- Six of these join the hinged frames and suspension links of a driverless vehicle; 3,000 a year.
- Fixed side: a steel plate 10 mm thick, which may be bored and tapped. The pin enters from the face that looks away from the moving part; that face is the datum.
- Moving side: a 10 mm plate whose near face lies 13 mm from the datum. It holds a dry flanged bush of 20 mm bore, whose flange stands 1.5 mm toward the pin's plate.
- The pin also limits the side play toward its own plate, to about 0.2 mm; a second pin, facing the other way, does the same for the opposite direction.
- Welding varies the spacing; shims of 0.3 to 2 mm, nominally 1 mm, are at hand.
- Load: 2.5 kN across the pin, swinging a few degrees.
- It must come out again for service, from the side it went in.
- Dust, no grease.

A stepped pin lets one piece be held, carry the load and set the side play. The journal is 19.96 mm across and 12 mm long, for the bush. Behind it a 24.98 mm seat fills a 25 mm bore in the fixed plate, and the seat's shoulder faces the bush's flange. With a 1 mm shim the seat is 13 + 1 - 1.5 - 0.2 = 12.3 mm long.

A flange of 46 x 4 mm bears on the shim, and three M5 screws on a 36 mm circle hold it. Changing the shim moves the shoulder, so the welded spacing needs no machining. With the screws out, the pin draws straight back.

Bending at the journal's root is small: 2.5 kN x 6 mm on 20 mm gives 19 MPa. Wear decides the material. The pin is turned from 42CrMo4, hardened and ground, because a soft or rough journal would wear the dry lining.

CAD program (CadQuery, mm):

```python
"""Pivot pin."""

import cadquery as cq

CLEAR = {3: 3.4, 4: 4.5, 5: 5.5, 6: 6.6, 8: 9}  # ISO 273 medium
LEAD = 0.5  # lead-in of bores and shaft ends
RUN = 0.04  # play of a journal in its bush

FRONT_CHEEK_Y = 196
FLOAT_LINK_Y = 183
PIN_D, PIN_SEAT, PIN_FLANGE, PIN_FLANGE_T, PIN_JOURNAL = 20, 25, 46, 4, 12
PIN_BOLTS = (36, 3, 60)  # pitch circle diameter, count, start angle
PIN_FIT, SHIM_T = 0.02, 1  # shims of 0.3 to 2 under the flange take up the welded width; the seat is sized for the nominal one
BUSH_WALL = 1.5
END_PLAY = 0.2
PIN_SHORT = SHIM_T + FRONT_CHEEK_Y - FLOAT_LINK_Y - BUSH_WALL - END_PLAY


def make_pivot_pin(length=PIN_SHORT, journal_l=PIN_JOURNAL):
    """The flange bears on the shim at z = 0, so the fixed plate's datum face lies at z = -SHIM_T, and the pin points down.
    The seat's shoulder takes the end thrust of the bush."""
    r, journal, end = (PIN_SEAT - PIN_FIT) / 2, (PIN_D - RUN) / 2, -length - journal_l
    bolt_circle, count, start = PIN_BOLTS
    return (
        cq.Workplane("XZ")
        .polyline([
            (0, PIN_FLANGE_T),
            (PIN_FLANGE / 2, PIN_FLANGE_T),
            (PIN_FLANGE / 2, 0),
            (r, 0),
            (r, LEAD - length),
            (r - LEAD, -length),
            (journal, -length),
            (journal, end + 1),
            (journal - 1, end),
            (0, end),
        ])
        .close()
        .revolve(360, (0, 0, 0), (0, 1, 0))
        .faces(">Z")
        .workplane(origin=(0, 0, PIN_FLANGE_T))
        .polarArray(bolt_circle / 2, start, 360, count)
        .hole(CLEAR[5], PIN_FLANGE_T)
    )


result = make_pivot_pin()
```
